- Drives the large gear of a robot's 1,000 kg lift from a planetary reducer.
- Datum: the collar on the reducer's shaft. The shaft is 25 mm in diameter, reaches 51.5 mm from the collar and carries an 8 mm wide key, 34 mm long over its round ends.
- Mating gear: 50 teeth, module 3, 20°, straight, at 105 mm centre distance. Its face lies from 2 to 32 mm from the collar.
- A 6205 bearing on the same shaft supports the outer end. Its inner ring starts 37 mm from the collar and must be the only ring touched.
- Ratio needed: 2.5 to 1.
- Torque: 185 N m with a full load, in both directions of travel, and held at rest.
- Quantity: 800 a year.

The ratio and centre distance give 20 teeth of module 3, with a 60 mm pitch circle. The teeth are 33 mm wide, so they cover the gear's 30 mm with a little over at each side.

At 185 N m the tooth force is 185/0.030 = 6.2 kN. With a form factor of 0.32, root bending is 6,200/(30 × 3 × 0.32) = 215 MPa. That and the wear of repeated lifting call for hard flanks on a tough core, so I use 16MnCr5, turned, hobbed, hardened and ground.

A 4 mm boss beyond the teeth brings the length to 37 mm. It is 31 mm across and presses on the bearing's inner ring alone. The keyway is 3.3 mm deep in the 25 mm bore, so it breaks out through the boss. That does no harm, since the boss only passes end thrust. Under the tooth roots about 10 mm of steel remains. Between its round ends the key bears on 34 − 8 = 26 mm, so its flank sees 2 × 185,000/(25 × 3 × 26) = 190 MPa. Even a plain C45 key, which yields at 340 MPa or more, stands that.

The part in FreeCAD (millimetres):

```python
"""Lift pinion."""

import math
import FreeCAD as App
import Part
from FreeCAD import Vector


def at(radius, degrees):
    return Vector(radius * math.cos(math.radians(degrees)), radius * math.sin(math.radians(degrees)), 0)


LIFT_REDUCER = {"shaft": 25, "collar": 23, "tip": 74.5}  # collar and tip stand out from the face
KEYS = {19: (6, 6, 3.5, 2.8), 22: (6, 6, 3.5, 2.8), 25: (8, 7, 4, 3.3), 30: (8, 7, 4, 3.3), 35: (10, 8, 5, 3.3)}  # DIN 6885: width, height, depth in shaft and hub
LIFT_BEARING = (25, 52, 15)
MODULE = 3
BACKLASH = 0.2
LIFT_PINION = 20
PINION_BOSS_R, PINION_BOSS_L = 15.5, 4  # the shoulder for a 6205's inner ring; the keyway runs out through it
CHAMFER = 0.5  # lead-in of every bore and spigot


def spline(points):
    curve = Part.BSplineCurve()
    curve.interpolate(points)
    return curve.toShape()


def gear_outline(teeth):
    """Involute teeth of 20 degrees, the first on +X."""
    pitch = MODULE * teeth / 2
    base, tip, root = pitch * math.cos(math.radians(20)), pitch + MODULE, pitch - 1.25 * MODULE
    involute = lambda r: math.sqrt(max(r / base, 1) ** 2 - 1) - math.acos(min(base / r, 1))
    half = lambda r: math.degrees((math.pi * MODULE / 2 - BACKLASH) / (2 * pitch) + involute(pitch) - involute(r))
    start, edges = max(base, root), []
    radii = [start + (tip - start) * share for share in (0, 0.15, 0.4, 0.7, 1)]
    for k in range(teeth):
        middle, step = 360 * k / teeth, 360 / teeth
        rising = [at(r, middle - half(r)) for r in radii]
        falling = [at(r, middle + half(r)) for r in reversed(radii)]
        feet = at(root, middle - half(start)), at(root, middle + half(start))
        if base > root:
            edges.append(Part.makeLine(feet[0], rising[0]))
        edges.append(spline(rising))
        edges.append(Part.Arc(rising[-1], at(tip, middle), falling[0]).toShape())
        edges.append(spline(falling))
        if base > root:
            edges.append(Part.makeLine(falling[-1], feet[1]))
        edges.append(Part.Arc(feet[1], at(root, middle + step / 2), at(root, middle + step - half(start))).toShape())
    return Part.Face(Part.Wire(edges))


def hub_keyway(bore, z0, z1):
    """A DIN 6885 keyway toward +X through a hub."""
    width, _, _, depth = KEYS[bore]
    return Part.makeBox(bore / 2 + depth, width, z1 - z0 + 2, Vector(0, -width / 2, z0 - 1))


def bore_through(d, length):
    """A bore with a lead-in at each end."""
    r = d / 2
    return [
        Part.makeCylinder(r, length + 2, Vector(0, 0, -1)),
        Part.makeCone(r + CHAMFER, r, CHAMFER),
        Part.makeCone(r, r + CHAMFER, CHAMFER, Vector(0, 0, length - CHAMFER)),
    ]


def pinion_width(reducer):
    """Over its faces; it ends just beyond the shaft, or at the bearing on the shaft's end."""
    return reducer["tip"] - reducer["collar"] + 0.5 - LIFT_BEARING[2] * (reducer == LIFT_REDUCER)


teeth = LIFT_PINION
reducer = LIFT_REDUCER
boss = PINION_BOSS_L

width = pinion_width(reducer)
gear = gear_outline(teeth).extrude(Vector(0, 0, width - boss))
gear = gear.fuse(Part.makeCylinder(PINION_BOSS_R, width)).removeSplitter()
for tool in bore_through(reducer["shaft"], width):
    gear = gear.cut(tool)
gear = gear.cut(hub_keyway(reducer["shaft"], 0, width))

result = gear.removeSplitter()
Part.show(result)
```
